- Warns people at the outer doors of an electrical building that there is danger behind them. Must be recognised by its shape from a few metres.
- Fixed to a flat, painted steel door, 2 mm thick, by three 4 mm rivets with 7 mm heads.
- Rivet positions from the middle of the lower pair: 121 to the left, 121 to the right, and 187 straight up.
- No load but wind and hands. No sharp corners, since people brush past.
- Outdoors for decades, in sun, rain and blown dust.
- 600 a year, three for each building.

Three rivets already mark out a triangle, the shape people read as a warning, so the outline simply follows them at 17 mm. That rounds each corner about its rivet and leaves nearly 15 mm of metal round every 4.3 mm hole. The sign is 276 wide and 221 high.

I choose 1 mm brass. It does not rust where a stone chips the lacquer, its yellow belongs to the metal, and it stays flat between the rivets. Painted steel would be cheaper but would bleed rust down the door.

The blank is cut from sheet with its holes in the same pass, then lacquered. At 600 a year a stamping die would save little. It carries no pictogram yet; that artwork has to be settled before the lacquer.

The model, in CadQuery:

```python
"""Warning sign."""

import cadquery as cq

RIVET_HOLE = 4.3
SIGN_T = 1
SIGN_RIVETS = ((-121, 0), (121, 0), (0, 187))
SIGN_R = 17

result = (
    cq.Workplane("XZ")
    .polyline(SIGN_RIVETS)
    .close()
    .offset2D(SIGN_R)
    .pushPoints(SIGN_RIVETS)
    .circle(RIVET_HOLE / 2)
    .extrude(SIGN_T)
)
```
